Between a wheel's fixed axle and the mild-steel chassis plate that it hangs from, one piece has to pass on the clamping force of the axle nut, 62.5 kN, plus a bending moment of 291 N m. The axle's shoulder bears on it between 28 and 34 mm diameter, and a 24 mm stub with a 2 mm root fillet runs through it. Measured from that shoulder toward the plate, the turning wheel cover ends at +3 mm, with a seal pocket of 47 mm bore open toward the plate, and the lip seal in it ends at -2.5 mm. Mud and rain reach the place, and the seal should be shielded from them; 3,000 a year.

The bare shoulder would press on the plate with about 220 MPa from the nut alone, and bending adds some 140 MPa at its edge, so mild steel would yield. A washer 46 mm across brings the clamping pressure down to 65 MPa. Its other face still takes the shoulder's full pressure, so it is turned from 42CrMo4 and hardened.

The same 46 mm lets it dip 3 mm into the cover's pocket, with 0.5 mm of gap all round. That keeps direct splashes off the seal, and the space behind it can be packed with grease. At 10 mm thick it holds the plate 7 mm clear of the turning cover.

The bore is 24.2 mm. A 2 mm chamfer at its mouth clears the axle's fillet, so the faces seat flat. Both sides are the same, so it cannot be fitted the wrong way round.

The part in FreeCAD (millimetres):

```python
"""Thrust washer. z = 0 is its middle plane: the axle's shoulder bears on it at z = -5, the chassis plate at z = 5."""

import FreeCAD as App
import Part
from FreeCAD import Vector

LEAD_IN = 0.5
THREAD_D = 24
NECK_FILLET = 2
WASHER_D = 46
WASHER_T = 10
WASHER_PLAY = 0.2


def mirrored(corners):
    return [(r, -z) for r, z in reversed(corners)]


def section(corners):
    """An outline of (radius, height) corners, to revolve about z."""
    points = [Vector(r, 0, z) for r, z in corners]
    return Part.Face(Part.makePolygon(points + points[:1]))


WASHER_BORE_R = (THREAD_D + WASHER_PLAY) / 2
WASHER_MOUTH = [(WASHER_BORE_R + NECK_FILLET, WASHER_T / 2), (WASHER_BORE_R, WASHER_T / 2 - NECK_FILLET)]
WASHER_RIM = [(WASHER_D / 2 - LEAD_IN, WASHER_T / 2), (WASHER_D / 2, WASHER_T / 2 - LEAD_IN)]

half = WASHER_MOUTH[::-1] + WASHER_RIM
washer = section(half + mirrored(half)).revolve(Vector(0, 0, 0), Vector(0, 0, 1), 360)

result = washer
Part.show(result)
```
